Needed: 20,000 pinions a year for the motor of a small servo. Each starts the gear train with a 39:8 reduction.

All heights are from the motor's mounting face.

- Motor shaft: 1.0 mm, ending at 2.5. Its last 1.4 mm is knurled to 1.02 mm. The shaft's rear end can be supported during fitting.
- Speed up to 50,000 rpm, at 8.4 V; torque 3.6 mN m at stall, with rapid reversals.
- Mating wheel: 39 teeth, module 0.3, shift -0.87, tip 11.75 mm, 6.95 mm away, toothed from 1.5 to 2.4.
- The pinion turns in a round chamber that narrows to 3.65 mm, with its roof at 2.7.
- The motor's front boss, 5 mm across, rises to 0.5.
- The teeth are greased.

The ratio to a 39-tooth wheel fixes eight teeth of module 0.3. So few teeth undercut unless the profile is shifted by at least 0.53, so I use 0.55. At full height the teeth would reach 0.3 x (8 + 2 + 1.1) = 3.33 mm and end in a point, so I turn the tip down to 3.24 mm. That keeps a land of 0.08 mm on each tooth and leaves 0.2 mm to the chamber's wall.

The tooth force is 3.6 / 1.18 = 3 N, low enough for brass C360. Brass also lets the shaft's knurl bite when the pinion is pressed on. The bore is 1.00 mm on a 1.02 mm knurl and has to hold 3.6 / 0.5 = 7 N at its surface. Between bore and tooth roots there is (1.98 - 1.0) / 2 = 0.49 mm of metal.

It is 1.4 mm long, as long as the knurl, and sits flush with the shaft's end. Its teeth then run from 1.1 to 2.5 and cover the wheel's whole face, with 0.2 mm left under the roof. A countersink on the motor side starts it straight on the shaft.

The model, in build123d:

```python
"""Motor pinion. Its end toward the motor is on z = 0, which lies 1.1 above the motor's mounting face."""

import math
from collections import namedtuple
from build123d import *

Teeth = namedtuple("Teeth", "module count shift tip")
MOTOR_PINION = Teeth(0.3, 8, 0.55, 3.24)
PRESSURE_ANGLE, DEDENDUM, HOB_RADIUS, BACKLASH, TOOTH_EDGE = 20, 1.25, 0.38, 0.03, 0.1
MOTOR_PINION_L = 1.4
MOTOR_SHAFT = 1.0


def under(z):
    """A level seen from below, for the hole that is cut upward from it."""
    return Plane((0, 0, z), x_dir=(1, 0, 0), z_dir=(0, 0, -1))


def polar(radius, angle):
    return radius * math.cos(angle), radius * math.sin(angle)


def tooth_outline(teeth, thinning=BACKLASH / 2):
    """Teeth as the hob leaves them, a little past the blank's rim: involute flanks on trochoid roots."""
    m, alpha, pitch = teeth.module, math.radians(PRESSURE_ANGLE), 2 * math.pi / teeth.count
    rolling, corner, tip = m * teeth.count / 2, m * HOB_RADIUS, teeth.tip / 2 + m / 20
    depth = m * (DEDENDUM - teeth.shift) - corner
    land = math.pi * m / 4 + thinning / 2 - (m * DEDENDUM - corner) * math.tan(alpha) - corner / math.cos(alpha)

    def root(slope):
        along = depth / math.tan(slope)
        x, y = along + corner * math.cos(slope), rolling - depth - corner * math.sin(slope)
        return math.hypot(x, y), pitch / 2 - math.atan2(x, y) - (land - along) / rolling

    def involute(radius):
        at = math.acos(rolling * math.cos(alpha) / radius)
        thick = math.pi / 2 + 2 * teeth.shift * math.tan(alpha) - thinning / m
        return radius, thick / teeth.count + math.tan(alpha) - alpha - math.tan(at) + at

    flank = [root(math.radians(slope)) for slope in (90, 70, 52, 38, 28, PRESSURE_ANGLE)]
    (floor, foot), form = flank[0], flank[-1][0]
    flank += [involute(form + (tip - form) * k / 5) for k in range(1, 6)]
    crest = flank[-1][1]
    with BuildSketch() as outline:
        with BuildLine():
            for k in range(teeth.count):
                c = k * pitch
                Spline([polar(r, c - half) for r, half in flank])
                Line(polar(tip, c - crest), polar(tip, c + crest))
                Spline([polar(r, c + half) for r, half in reversed(flank)])
                Line(polar(floor, c + foot), polar(floor, c + pitch - foot))
        make_face()
    return outline.sketch


def toothed_rim(teeth, z0, z1):
    """The outside of a turned blank between two levels, with the ends of its teeth chamfered: (radius, z)."""
    rim = teeth.tip / 2
    return [(rim - TOOTH_EDGE, z0), (rim, z0 + TOOTH_EDGE), (rim, z1 - TOOTH_EDGE), (rim - TOOTH_EDGE, z1)]


def hobbed(profile, teeth):
    """A blank turned to the profile, and hobbed."""
    with BuildPart() as part:
        with BuildSketch(Plane.XZ):
            Polygon(*profile, align=None)
        revolve(axis=Axis.Z)
        extrude(tooth_outline(teeth), max(z for _, z in profile), mode=Mode.INTERSECT)
    return part.part


with BuildPart() as pinion:
    add(hobbed([(0, 0), *toothed_rim(MOTOR_PINION, 0, MOTOR_PINION_L), (0, MOTOR_PINION_L)], MOTOR_PINION))
    with Locations(under(0)):
        CounterSinkHole(MOTOR_SHAFT / 2, MOTOR_SHAFT / 2 + TOOTH_EDGE, MOTOR_PINION_L, 90)

result = pinion.part
```
